The cloth wipes the pane under a window cleaning robot and also seals its suction space, with about 16 N pressing it on the glass. It covers a flat plate of 244 x 240 mm, centred on the robot. Track housings stand in the way beyond x = ±86, up to 55 mm either side of the middle. Gear cases reach in to x = 66 (y from -47 to -20) and to x = -66 (y from 20 to 47). Rings of 24 mm turn at (±113.5, ±112) and give way 2 mm inward along y. Air holes lie within ±46 by ±72 and must stay open. Screw heads, 9 mm across, at (±95, ±95) come through as the plate floats. The plate has hook strips: 80 x 16 mm at (±44, ±107), and 10 x 170 mm at x = ±58.3. Users change it by hand. We build 50,000 robots a year.

Microfibre wipes well when wet, and a flat pad of one thickness can be cut on a steel-rule die in one stroke. The pad is 4 mm thick, soft enough to follow the glass and close the leak under its edge.

The outline stays at least 1 mm clear of track housings and gear cases, with 3 mm corners so that the fabric doesn't tear there. At the rings it is cut back to a 13.6 mm radius, which leaves room for their 2 mm of give.

The opening is 104 x 180 mm. It clears all the air holes and ends 1.3 mm short of the side strips, so their full width holds the fabric. Beside the gear cases only 13 mm of cloth is left to seal, and the strip there keeps it from being sucked inward. Four 10.2 mm holes let the screw heads through. Loops sewn to the back grip the hooks, so the cloth peels off.

The model, in CadQuery:

```python
"""Cloth."""

import cadquery as cq

CORNERS = [(1, 1), (-1, 1), (-1, -1), (1, -1)]
BODY_X = 249
RING_AT = (113.5, 112)
RING_D = 24
BUMP = 2
CLOTH_T = 4
PLATE_X = 244
PLATE_Y = 240
OPENING = (104, 180, 10)  # in the cloth; with the pressure that falls off across the cloth, the suction acts on 279 cm2
POSTS = [(sx * 95, sy * 95) for sx, sy in CORNERS]
CUP_BORE = 10.2
NOTCH, GEAR_NOTCH = (85, 56.5), (65, 15.5)  # round the tracks and their gear cases: from x, half width
WHEELBASE = 67.5


def span(x0, x1, y0, y1):
    """A block as thick as the cloth, by its edges."""
    return cq.Workplane("XY").box(x1 - x0, y1 - y0, CLOTH_T, centered=False).translate((x0, y0, 0))


def plate():
    # what is cut away on the +x side; the -x side is the same, turned half round
    ring_y = RING_AT[1] - BUMP / 2
    side = (
        cq.Workplane("XY")
        .pushPoints([(RING_AT[0], ring_y), (RING_AT[0], -ring_y)])
        .circle(RING_D / 2 + BUMP / 2 + 0.6)
        .extrude(CLOTH_T)
        .union(span(NOTCH[0], BODY_X, -NOTCH[1], NOTCH[1]))
        .union(span(GEAR_NOTCH[0], BODY_X, -WHEELBASE / 2 - GEAR_NOTCH[1], -WHEELBASE / 2 + GEAR_NOTCH[1]))
    )
    return (
        cq.Workplane("XY")
        .rect(PLATE_X, PLATE_Y)
        .extrude(CLOTH_T)
        .cut(side)
        .cut(side.rotate((0, 0, 0), (0, 0, 1), 180))
        .edges("|Z")
        .fillet(3)
    )


def cloth():
    opening = cq.Workplane("XY").rect(OPENING[0], OPENING[1]).extrude(CLOTH_T).edges("|Z").fillet(OPENING[2])
    posts = cq.Workplane("XY").pushPoints(POSTS).circle(CUP_BORE / 2).extrude(CLOTH_T)
    return plate().cut(opening).cut(posts)


result = cloth()
```
